Under each toe of a 400 g toy robot a roller carries the front of the foot while powered wheels behind push it along. It turns on a 2 mm steel pin whose axis is 5 mm above the floor.

The pin is held between two plastic seats 11 mm apart, and the roller needs a little end play between them. The opening in the sole reaches 5.6 mm ahead of the axis and 5.6 mm behind it. The robot runs at 0.18 m/s on hard indoor floors, among dust and hair, and no one will oil it. Normally each roller bears well under 1 N, but allow for the whole robot, 4 N, tipping onto one. Two go into each robot, which makes 200,000 a year.

The axis height sets the diameter at 10 mm, which leaves 0.6 mm to the opening at front and back. At 0.18 m/s the roller turns at about 340 rpm.

Acetal runs dry on steel, so the roller needs no bushing. The bore is 2.2 mm. With 4 N on it the pressure is 4 / (2 × 10.6) = 0.2 MPa, so wear from dust matters more than strength.

It is injection moulded and parted at mid-length. The tread is largest there and falls slightly toward both ends, so each half of the mould lets go. A hub and a rim, each between 1.1 and 1.5 mm thick, are joined by a 1.6 mm web. That keeps the wall even where a solid roller would sink.

The hub is 10.6 mm long, for 0.4 mm of end play. The rim is set back 0.5 mm at each end, so only the small hub faces rub on the seats.

The model, in OpenSCAD:

```openscad
// Toe roller, drawn on end: the pin's axis is z, and one face of the hub lies at z = 0.
// Only its hub rubs at the ends. The rim, which takes the gate, stands back

$fn = 96;

PLAY = 0.2;
GATE_ROOM = 0.5;  // a gate lies this far from the next piece at least, for its vestige
AXLE_D = 2;
ROLLER_D = 10;
ROLLER_W = 10.6;

r = ROLLER_D / 2;
bore = (AXLE_D + PLAY) / 2;
half = [
    [bore, 0],
    [2.2, 0],
    [2.3, ROLLER_W / 2 - 0.8],
    [r - 1.5, ROLLER_W / 2 - 0.8],
    [r - 1.4, GATE_ROOM],
    [r - 0.3, GATE_ROOM],
    [r - 0.1, GATE_ROOM + 0.7]
];

rotate_extrude()
    polygon(concat(
        half,
        [[r, ROLLER_W / 2]],
        [for (i = [len(half) - 1 : -1 : 0]) [half[i][0], ROLLER_W - half[i][1]]]
    ));
```
